This is the outer skin of a small mains splitter, the part a technician grips to unplug it. Positions run from the mouth of the inlet, y = 0.

- Covers a rigid block: 20.6 × 14.4 mm at y = 19, 21 × 12.8 mm at y = 28, and 52.4 × 21.2 mm from y = 43.5 to 48.8.
- The block has a 5 mm hole right through its height at x = 0, y = 43, and smaller blind holes. Eighteen of these, 2 mm wide, end on the three copper bars inside the block; two of the bars are live at 250 V, so these holes must be filled.
- Meets the inlet shroud, 28.3 × 20.3 mm, at y = 19.
- Ends in a flat face at y = 50, where two outlets of 22.9 × 15.7 mm emerge at x = ±16.
- Room: 62 mm wide, 28 mm high.
- Pulled by hand with up to 50 N, sometimes in gloves; carries no other load.
- Indoors, flame retardant, 100,000 a year.

The rigid block carries the loads, so this piece only has to insulate and give grip. Soft flame-retardant PVC, moulded directly over the block, does both and needs no fastening: it fills the block's holes and is locked by the block's own flare.

The outside follows the block in a hollow curve, from a 23 mm wide neck to a 55.8 × 25 mm flange, so no wall becomes a thick lump. The flange covers the front of the block by 1.2 mm.

The fingers pull toward the wide end or the neck, so ten ribs lie across the pull on top and ten below. They are 0.5 mm high at 2 mm pitch, and lengthen from 10.5 to 35.5 mm as the flare widens. The mould parts at mid height, and the sides have 2° of draft to release their grain.

CAD program (CadQuery, mm):

```python
"""Body."""

import cadquery as cq
from math import radians, tan

DRAFT = 0.5  # smooth faces
GRAIN_DRAFT = 2  # the body's sides; their fine grain is etched in the mould and not drawn
POLE_X, POLE_Z = 7, 2
SHROUD = (28.6, 20.6, 5.5, 3, 1)
SHROUD_L = 19
RIM_R = 0.8
BOSS, BOSS_L = (18, 10, 3, 1, 1), 3.5  # carries the pins
BOSS_END = SHROUD_L + BOSS_L
HOOK_W, HOOK_H, HOOK_T = 11, 1, 1.5  # two lips on the boss anchor it in the core
PIN_W = 4
FLARE = [
    (SHROUD_L, 23, 17.6, 5.5, 3.5),
    (23, 23.6, 16.8, 5.5, 3),
    (27, 26.2, 16.6, 5.5, 2.5),
    (31, 31.2, 17.2, 5.5, 2),
    (35, 38, 18.6, 5.5, 2),
    (39, 46, 21, 5.5, 2),
    (41.5, 51.4, 23, 5.5, 2),
    (43, 54.4, 24.3, 5.5, 2),
    (44, 55.5, 24.9, 5.5, 2),
    (45, 55.8, 25, 5.5, 2),
]
FLANGE_Y = 50
AXIS_Z = FLARE[-1][2] / 2
RIB_LENGTHS = (10.5, 12.5, 15, 17.5, 20, 22.5, 25.5, 29, 32.5, 35.5)
RIB_Y, RIB_PITCH, RIB_W, RIB_H, RIB_R = 24.3, 2, 1.1, 0.5, 0.4
NOSE, NOSE_L = (23, 15.8, 5.3, 4, 2), 18.5  # IEC 60320 C13; the outline is that of the buried end
NOSE_X, NOSE_R = 16, 0.6
SPIGOT_W, SPIGOT_L = 21, 6  # the buried end
EAR_W, EAR_H, EAR_T = 14, 1.2, 2  # two ears anchor it in the core
POCKET_R = 0.4
BAR_T = 1.2
FORK_Y, KNEE_Y = 32, 43.4
BAR_Z = PIN_W / 2  # from a pole's axis to its bar
FINGER_X = 0.5  # from a contact's axis to the middle of its finger
POWER_FORK = (-POLE_X, -NOSE_X - POLE_X + FINGER_X, NOSE_X - POLE_X + FINGER_X)  # x of the stem and of both fingers
EARTH_FORK = (0, -NOSE_X - FINGER_X, NOSE_X - FINGER_X)
CORE = [
    (SHROUD_L, 20.6, 14.4, 4.2, 2),
    (23.5, 20.6, 14.4, 4.2, 2),
    (28, 21, 12.8, 3.5, 1.5),
    (34, 29, 13.4, 3.5, 1.5),
    (39, 42, 15.6, 3.5, 1.5),
    (42.5, 50.6, 20.6, 4, 1.5),
    (43.5, 52.4, 21.2, 4, 1.5),
    (48.8, 52.4, 21.2, 4, 1.5),
]
CORE_HOLES = ((0, 26, 3, -1), (-4.4, 30.2, 2.4, 1), (0, 43, 5, -1), (0, 43, 5, 1))  # coring down to the parting: x, y, diameter and side
SUPPORT_D, SUPPORT_Y = 2, 40  # pins of the mould pinch each bar on both arms; the body fills all these holes
POWER_PINCH_Y, EARTH_PINCH_Y = 34.3, FORK_Y  # and a third time near the fork
CORE_DRAFT = 1


def backward(y):
    """The plane across the product at y that looks to -Y."""
    return cq.Plane((0, y, 0), xDir=(1, 0, 0), normal=(0, -1, 0))


def forward(y):
    """The plane across the product at y that looks to +Y; its x is reversed."""
    return cq.Plane((0, y, 0), xDir=(-1, 0, 0), normal=(0, 1, 0))


def keyed(w, h, key, lower_r, upper_r):
    """The coupler's outline, with two chamfered corners."""
    points = [
        (-w / 2, -h / 2),
        (w / 2, -h / 2),
        (w / 2, h / 2 - key),
        (w / 2 - key, h / 2),
        (key - w / 2, h / 2),
        (-w / 2, h / 2 - key),
        (-w / 2, -h / 2),
    ]
    return (
        cq.Sketch()
        .polygon(points)
        .vertices("not <Y")
        .fillet(upper_r)
        .reset()
        .vertices("<Y")
        .fillet(lower_r)
        .reset()
    )


def section(w, h, upper_r, lower_r):
    """A section of body or core, drafted both ways from the parting at mid height."""
    x = w / 2 - h / 2 * tan(radians(GRAIN_DRAFT))
    points = [(w / 2, 0), (x, h / 2), (-x, h / 2), (-w / 2, 0), (-x, -h / 2), (x, -h / 2), (w / 2, 0)]
    return (
        cq.Sketch()
        .polygon(points)
        .vertices(">Y")
        .fillet(upper_r)
        .reset()
        .vertices("<Y")
        .fillet(lower_r)
        .reset()
    )


def loft_sections(rows, ruled=False):
    """The solid through a row of sections."""
    wires = [face.moved(cq.Location(backward(y))).outerWire() for y, *sizes in rows for face in section(*sizes)]
    return cq.Workplane(obj=cq.Solid.makeLoft(wires, ruled))


def shroud_form():
    """The outside of the shroud."""
    shroud = (
        cq.Workplane(forward(0))
        .placeSketch(keyed(*SHROUD))
        .extrude(SHROUD_L, taper=DRAFT)
        .faces("<Y")
        .edges()
        .fillet(RIM_R)
    )
    boss = cq.Workplane(forward(SHROUD_L)).placeSketch(keyed(*BOSS)).extrude(BOSS_L)
    hooks = (
        cq.Workplane(backward(BOSS_END))
        .rect(HOOK_W, BOSS[1] + 2 * HOOK_H)
        .extrude(HOOK_T)
        .edges("|Y")
        .fillet(POCKET_R)
    )
    return shroud.union(boss).union(hooks)


def nose_form():
    """The outside of a nose."""
    rear = forward(-SPIGOT_L)
    nose = (
        cq.Workplane(rear)
        .placeSketch(keyed(*NOSE))
        .extrude(SPIGOT_L + NOSE_L, taper=DRAFT)
        .faces(">Y")
        .edges()
        .fillet(NOSE_R)
    )
    flats = (  # so that the body closes round the buried end
        cq.Workplane(rear)
        .pushPoints([(SPIGOT_W, 0), (-SPIGOT_W, 0)])
        .rect(SPIGOT_W, NOSE[1])
        .extrude(SPIGOT_L, taper=DRAFT)
    )
    ears = (
        cq.Workplane(rear)
        .rect(EAR_W, NOSE[1] + 2 * EAR_H)
        .extrude(EAR_T)
        .edges("|Y")
        .fillet(POCKET_R)
    )
    return nose.cut(flats).union(ears)


def supports(stem, left, right, pinch_y):
    """The three pairs of mould pins that hold a bar."""
    spots = [(stem + (x - stem) * (y - FORK_Y) / (KNEE_Y - FORK_Y), y) for x, y in ((left, pinch_y), (left, SUPPORT_Y), (right, SUPPORT_Y))]
    return (
        cq.Workplane("XY", origin=(0, 0, BAR_T))
        .pushPoints(spots)
        .circle(SUPPORT_D / 2)
        .extrude(2 * AXIS_Z, taper=-DRAFT)
        .mirror("XY", (0, 0, BAR_T / 2), union=True)
    )


def core_form():
    """The outside of the core."""
    form = loft_sections(CORE, ruled=True)

    # draft on the front face
    width, front_y = FLARE[-1][1], CORE[-1][0]
    edge_y = front_y - AXIS_Z * tan(radians(CORE_DRAFT))
    envelope = (
        cq.Workplane("YZ", origin=(-width / 2, 0, 0))
        .polyline([(0, -AXIS_Z), (edge_y, -AXIS_Z), (front_y, 0), (edge_y, AXIS_Z), (0, AXIS_Z)])
        .close()
        .extrude(width)
    )
    form = form.intersect(envelope)

    for x, y, d, side in CORE_HOLES:
        form = form.cut(cq.Workplane("XY").moveTo(x, y).circle(d / 2).extrude(side * AXIS_Z, taper=-DRAFT))

    power = supports(*POWER_FORK, POWER_PINCH_Y).translate((0, 0, -BAR_Z - BAR_T))
    for turn in (0, 180):
        form = form.cut(power.rotate((0, 0, 0), (0, 1, 0), turn).translate((0, 0, -POLE_Z)))
    return form.cut(supports(*EARTH_FORK, EARTH_PINCH_Y).translate((0, 0, POLE_Z + BAR_Z)))


def grip_ribs(flare):
    """Ten ribs that stand on the top of the flare."""
    ribs = cq.Workplane("XY")
    for i, length in enumerate(RIB_LENGTHS):
        y = RIB_Y + i * RIB_PITCH
        upright = cq.Edge.makeLine(cq.Vector(0, y, 0), cq.Vector(0, y, 2 * AXIS_Z))
        skin = max(vertex.Z for vertex in upright.intersect(flare.val()).Vertices())
        rib = (
            cq.Workplane("XY", origin=(0, y, skin - RIB_W))
            .slot2D(length, RIB_W)
            .extrude(RIB_W + RIB_H, taper=GRAIN_DRAFT)
            .faces(">Z")
            .edges()
            .fillet(RIB_R)
        )
        ribs.add(rib).add(rib.mirror("XY"))  # the same on the underside
    return ribs


def body_form():
    """The outside of the body."""
    flare_y, *sizes = FLARE[-1]
    flange = cq.Workplane(forward(flare_y)).placeSketch(section(*sizes)).extrude(FLANGE_Y - flare_y)
    form = loft_sections(FLARE).union(flange)
    return form.union(grip_ribs(form))


def buried():
    """The outer forms of all that the body is moulded over."""
    nose = nose_form()
    return [shroud_form(), core_form(), *[nose.translate((x, FLANGE_Y, 0)) for x in (-NOSE_X, NOSE_X)]]


def make_body():
    body = body_form()
    for form in buried():
        body = body.cut(form)
    return body


result = make_body()
```
